Three cranks carry this plate round a 10 mm radius inside a shaker, and it carries the platform above. Datum: plate centre and underside, x right, y back, z up.

Bearing housings come up from below at (0, 60) and (±62, −30). Each has a 29.97 mm spigot, 2.5 mm high, a 45 mm flange, and three M3 threads on a 38 mm circle, the first towards +y. Their centres must match those of the fixed base within a few hundredths, or the cranks bind.

Four M4 clinch stand-offs, 7.1 mm across and 20 mm high, rise at (±62, ±75), each through a 34 mm opening in the lid.

The platform weighs about 20 N and carries 20 N more, up to 100 mm off centre each way. Speed reaches 200 rpm, so spare mass costs balance weight.

The lid lies 8.5 mm up, or 5.5 beyond x ±83. Keep within x and y ±100. Yearly need: 3,000.

Everything here depends on the three bores. I laser-cut the blank, then bore all three to 30 mm in one set-up, with the same moves as the base. Any error then repeats in both, and the spigots centre with 0.03 mm of play.

The sheet is 2.5 mm steel, the height of the spigots, so they end flush. Steel also holds the clinched stand-offs firmly, in drilled holes of 7.15 mm. Even with M3 screw heads on top, the plate clears the lid by at least 3 mm.

The outline is 171 × 172 mm over the rounded lobes that back the housings' flanges. A window and a front notch, both 100 mm wide, remove about 0.2 kg that would otherwise have to be balanced. What remains is two side rails through the stand-offs, joined by a bar at the rear and one between the front bearings. Zinc plating protects it.

CAD program (CadQuery, mm):

```python
"""Drive plate."""

import math

import cadquery as cq

CRANKS = [(0, 60), (-62, -30), (62, -30)]  # the driven one first; their centroid is the plate's centre
PLATE_T = 2.5
CUP_D = 30
CUP_FLANGE = (45, 6)
CUP_PCD = 38
POSTS = [(x, y) for x in (-62, 62) for y in (-75, 75)]
POST_HOLE = 7.15
CUP_SCREWS = [
    (CUP_PCD / 2 * math.cos(math.radians(a)), CUP_PCD / 2 * math.sin(math.radians(a)))
    for a in (90, 210, 330)
]

(x, y), front, rear = POSTS[-1], CRANKS[1][1], CRANKS[0][1]

plate = (
    cq.Workplane("XY")
    .box(2 * x + 24, 2 * y + 22, PLATE_T, centered=(True, True, False))
    .edges("|Z")
    .fillet(11)
)
for y0, y1 in ((-2 * y, front - 10), (front + 10, rear - 6)):
    opening = (
        cq.Workplane("XY")
        .center(0, (y0 + y1) / 2)
        .rect(2 * x - 24, y1 - y0)
        .extrude(PLATE_T)
    )
    plate = plate.cut(opening)

flanges = cq.Workplane("XY").pushPoints(CRANKS).circle(CUP_FLANGE[0] / 2 + 1).extrude(PLATE_T)
plate = (
    plate.union(flanges)
    .edges("|Z")
    .filter(lambda e: abs(e.Center().x) < x - 0.01 or abs(e.Center().y) < y - 12)
    .fillet(5)
)

# the holes of the three bearing housings and of the posts
plate = (
    plate.faces(">Z")
    .workplane(origin=(0, 0, 0))
    .pushPoints(CRANKS)
    .hole(CUP_D)
    .pushPoints([(cx + sx, cy + sy) for cx, cy in CRANKS for sx, sy in CUP_SCREWS])
    .hole(2 * 1.7)
    .pushPoints(POSTS)
    .hole(POST_HOLE)
)

result = plate
```
